A profile rail guides the carriage of a robot track, and needs a straight, level base on top of a welded box tube. This piece carries half of it, from the track's middle to the rail's end at 1,892 mm; a second piece, butt-welded to it, carries the rest. Measured across from the track's centre line, the tube's flat top runs from 145 to 215 mm and the rail, 28 mm wide, is centred at 195. Its M8 screws stand every 80 mm, the first 40 mm from the middle, and reach 11 mm below the rail's base. The rail is pushed outwards against a locating edge, and guide blocks pass 6 mm above its base. It presses down with 10 kN or lifts with 4 kN. Yearly need: 120.

Welded tube is neither flat nor straight enough for a rail, so the seat is made in place: S235 flat bar, 20 mm thick, is welded on, stress-relieved with the beam and then milled.

The bar is 45 mm wide, from 170 to 215 mm, and so lies wholly on the tube's flat top. It is milled to 12 mm under the rail, which gives the screws their full 11 mm of thread. Outboard of 209 mm a shoulder is left, 6 mm wide and 4 mm high. The rail is pressed against it, and the blocks still pass 2 mm above.

The 24 holes are tapped through. Milling after the weld takes out its distortion, and lets this half and the next be cut as one surface across the butt joint.

CAD program (CadQuery, mm):

```python
"""Rail seat."""

import cadquery as cq

RAIL_Y = 195
RAIL_W = 28
RAIL_L = 3784
RAIL_PITCH = 80
RAIL_HOLES = 48
RAIL_XS = [(k - (RAIL_HOLES - 1) / 2) * RAIL_PITCH for k in range(RAIL_HOLES)]
SEAT_SHOULDER = 16
SEAT_T = 12
SEAT_INNER = 170
RAIL_SEAT_W = 45
RAIL_SEAT_L = RAIL_L / 2  # each seat is two lengths, butt-welded into one strip before it is milled
SEAT_RAIL_XS = [x for x in RAIL_XS if x > 0]
end = 1

seat = (
    cq.Workplane("YZ")
    .moveTo(SEAT_INNER, 0)
    .lineTo(SEAT_INNER + RAIL_SEAT_W, 0)
    .lineTo(SEAT_INNER + RAIL_SEAT_W, SEAT_SHOULDER)
    .lineTo(RAIL_Y + RAIL_W / 2, SEAT_SHOULDER)
    .lineTo(RAIL_Y + RAIL_W / 2, SEAT_T)
    .lineTo(SEAT_INNER, SEAT_T)
    .close()
    .extrude(end * RAIL_SEAT_L)
    .copyWorkplane(cq.Workplane("XY"))
    .pushPoints([(end * x, RAIL_Y) for x in SEAT_RAIL_XS])
    .circle(8 / 2)
    .cutBlind(SEAT_SHOULDER)
)

result = seat
```
